- Closes off the insulation behind an incubator's heated box and carries about 2 kg of electrics in the cool rear bay; 1,500 a year.
- Positions are x/z in mm from the centre line and the base's top.
- Stands on the base (screw holes x −230, 80, 230, 12 behind the insulation) and against two side rails flush with the insulation (holes ±304/70, 390, 710).
- Passing through: 124 mm fan plug −20/581; 6 mm stems 0/681, 0/426; 16 mm stem 34/672; hot heater ends, 8.5 mm, ±150/86; earth tab 115/86; access to cut-out −60/196, reset by hand, and its two 230 V wires, silicone-insulated.
- Carried, with screw spacing: fan, three on 69 radius; board 130/506, 120×80; valve −130/506, 48 level; relays 20/316, 52, and 95/316, 170/316, 47.6, upright; supply 250/316, 94 upright, 5.6 mm screw heads forward at ±27.5; terminals 235/101, 60 level; earth 170/161.
- An 8 mm cable bundle runs back along the floor at x 312.

Hot parts have to pass through this plate while the electrics hang on it, and nobody can reach its front once the insulation is in. So every screw in it is driven from the rear bay. Fifteen 3.2 mm holes let 4.2 mm tapping screws cut their own thread in the sheet, and the board's four standoffs are pressed in.

I use 1 mm galvanised DX51D, laser cut with all its holes and folded once. It needs no paint, so the earth stud meets bare metal.

The plate is 628 mm wide, which leaves 10 mm outside the rail screws. Its lowest 50 mm narrows to 560 mm and so stays clear of the cables on the floor. There it folds 20 mm rearward into a foot for the base screws.

The heater ends pass 20 mm holes, with (20 − 8.5)/2 = 5.7 mm of air round them. A 44 mm hole gives a finger access to the cut-out, but only with the mains plug out and the heated box cool, as the cut-out's spades carry 230 V. Its two wires pass the same hole, and a bare 1 mm edge can cut their soft silicone. So a silicone edging strip is pushed on round this hole before the plate goes in; at 2 mm thick it leaves 44 − 2 × 2 = 40 mm for the finger and the wires. Its legs grip 5 mm of both faces, so it measures 44 + 2 × 5 = 54 mm across, and the insulation lies flush against the front face. I therefore ask the insulation's designer to widen the 40 mm hole there to 56 mm, which clears the strip by 1 mm all round. The fan's hole is 125 mm, 1 mm over its plug.

The model, in build123d:

```python
"""Partition. x = 0 is the centre line, y runs rearward from the cabinet's front, and z = 0 is the bench, 14 below the base's top."""

from build123d import *

TOP = 815
UNDER = 12
MID = 440
SHEET = 1
BASE_T = 2
PILOT = 3.2
CLEAR4 = 4.6
CHAMBER_D = 500
RING_T = 0.8
MAT = 50
JACKET_LOW = UNDER + BASE_T + MAT
JACKET_BACK = 552
PARTITION = JACKET_BACK + 2 * SHEET + MAT
PARTITION_H = 680
STEM = PARTITION + 14 - CHAMBER_D  # of the fittings that reach from the chamber into the rear bay
HEATER_X = 150
HEATER_Z = 100
HEATER_EARTH = 115
FAN_PLUG = 124
FAN_SCREW = 69
DOOR_H = 750
DOOR_OPEN = 92.2
DOOR_LOW = TOP - DOOR_H
PIVOT_X = 325
PIVOT_Y = -41
MAIN_HOLES = [(u, v) for u in (-60, 60) for v in (-40, 40)]
DOWN = (0, 0, -1)
AFT = (0, 1, 0)
CORNER = (Align.MIN, Align.MIN, Align.MIN)


def front(x, y, z):
    return Plane((x, y, z), (1, 0, 0), (0, -1, 0)).location


def rear(x, y, z):
    return Plane((x, y, z), (-1, 0, 0), (0, 1, 0)).location


def down(x, y, z):
    return Location((x, y, z), (180, 0, 0))


def swung(x, y, angle):
    return Pos(x, y) * Rot(0, 0, angle) * Pos(-x, -y)


DOOR = swung(PIVOT_X, PIVOT_Y, DOOR_OPEN)
NOZZLE, SENSOR, PROBE = (front(x, CHAMBER_D + SHEET + ring * RING_T, z) for x, z, ring in ((0, 695, 1), (34, 686, -1), (0, MID, -1)))
DECK = PARTITION + SHEET
BOARD, VALVE, SUPPLY, RELAY = rear(130, DECK, 520), rear(-130, DECK, 520), rear(250, DECK + SHEET, 330), rear(20, DECK, 330)
SINK, SINK_T, SWITCHER_SCREW, SUPPLY_SCREW, CARRIER_SCREW = rear(95, DECK, 330), 1.5, 23.8, 27.5, 47
SWITCHERS = [SINK * Pos(0, 0, SINK_T), rear(170, DECK, 330)]
HEATER, CUT_OUT = front(0, JACKET_BACK, HEATER_Z), rear(-60, JACKET_BACK + SHEET, 210)
HEATER_ENDS = [HEATER * Pos(x, 0) for x in (-HEATER_X, HEATER_X, HEATER_EARTH)]
FAN, TERMINALS, TERMINAL_SCREW = rear(-20, DECK, 595), rear(235, DECK, 115), 30
DOOR_EARTH = Pos(170, -50, DOOR_LOW + SHEET)
EARTHS = [Pos(265, 680, UNDER), DOOR * DOOR_EARTH, rear(170, PARTITION, 175)]
FOOT_SCREWS = [Pos(x, DECK + 11, UNDER + BASE_T + SHEET) for x in (-230, 80, 230)]
PARTITION_SCREWS = [rear(x, DECK, JACKET_LOW + PARTITION_H / 2 + dz) for x in (-304, 304) for dz in (-320, 0, 320)]
UNIT_SCREWS = [place * Pos(0, v, 3) for place, reach in ((RELAY, 26), (VALVE * Rot(0, 0, 90), 24), *[(s, SWITCHER_SCREW) for s in SWITCHERS]) for v in (-reach, reach)]
UNIT_SCREWS += [TERMINALS * Pos(u, 0, 3) for u in (-TERMINAL_SCREW, TERMINAL_SCREW)] + [SUPPLY * Pos(0, v) for v in (-CARRIER_SCREW, CARRIER_SCREW)]
FAN_SCREWS = [FAN * Rot(0, 0, turn) * Pos(FAN_SCREW, 0, 2) for turn in (0, 120, 240)]
SUPPLY_SCREWS = [SUPPLY * down(0, v, -SHEET) for v in (-SUPPLY_SCREW, SUPPLY_SCREW)]
STANDOFFS = [BOARD * Pos(u, v, -SHEET) for u, v in MAIN_HOLES]


def pierce(places, d, length=16):
    with Locations(*places):
        Cylinder(d / 2, length, mode=Mode.SUBTRACT)


def block(first, second, mode=Mode.ADD):
    with Locations(tuple(map(min, first, second))):
        Box(*[abs(a - b) for a, b in zip(first, second)], align=CORNER, mode=mode)


def flange(start, width, t, *legs, r=None):
    """Sheet that runs on along x from start. Each leg is a bend (+ is up, inner radius r, or t by default) and a straight length."""
    r = r or t
    with BuildPart() as strip:
        for angle, length in legs:
            centre = r + t if angle > 0 else -r
            if angle:
                with BuildSketch(Plane(start * Pos(0, 0, t / 2) * Rot(0, 90, 0))):
                    Rectangle(t, width)
                revolve(axis=Axis((0, 0, centre), (0, -angle, 0)).located(start), revolution_arc=abs(angle))
                start = start * Pos(0, 0, centre) * Rot(0, -angle, 0) * Pos(0, 0, -centre)
            if length:
                with Locations(start):
                    Box(length, width, t, align=(Align.MIN, Align.CENTER, Align.MIN))
                start = start * Pos(length, 0)
    return strip.part


def lead_throughs(play):
    for places, d in (([NOZZLE, PROBE], 6 + play), ([SENSOR], 16 + play)):
        pierce(places, d, 2 * STEM)


with BuildPart() as plate:
    block((-314, PARTITION, JACKET_LOW), (314, DECK, JACKET_LOW + PARTITION_H))
    add(flange(Plane((0, PARTITION, JACKET_LOW), DOWN, AFT).location, 560, SHEET, (0, MAT - 2 * SHEET), (90, 18)))
    pierce(FOOT_SCREWS, CLEAR4)
    lead_throughs(4)
    pierce(HEATER_ENDS, 20, 200)
    pierce([FAN], FAN_PLUG + 1)
    pierce([CUT_OUT], 44, 200)  # a silicone edging strip, 2 thick, guards the wires here
    pierce(PARTITION_SCREWS, CLEAR4)
    pierce(UNIT_SCREWS + FAN_SCREWS, PILOT)
    pierce(SUPPLY_SCREWS, 8)
    pierce(STANDOFFS, 4.2)
    pierce(EARTHS[2:], 4)

result = plate.part
```
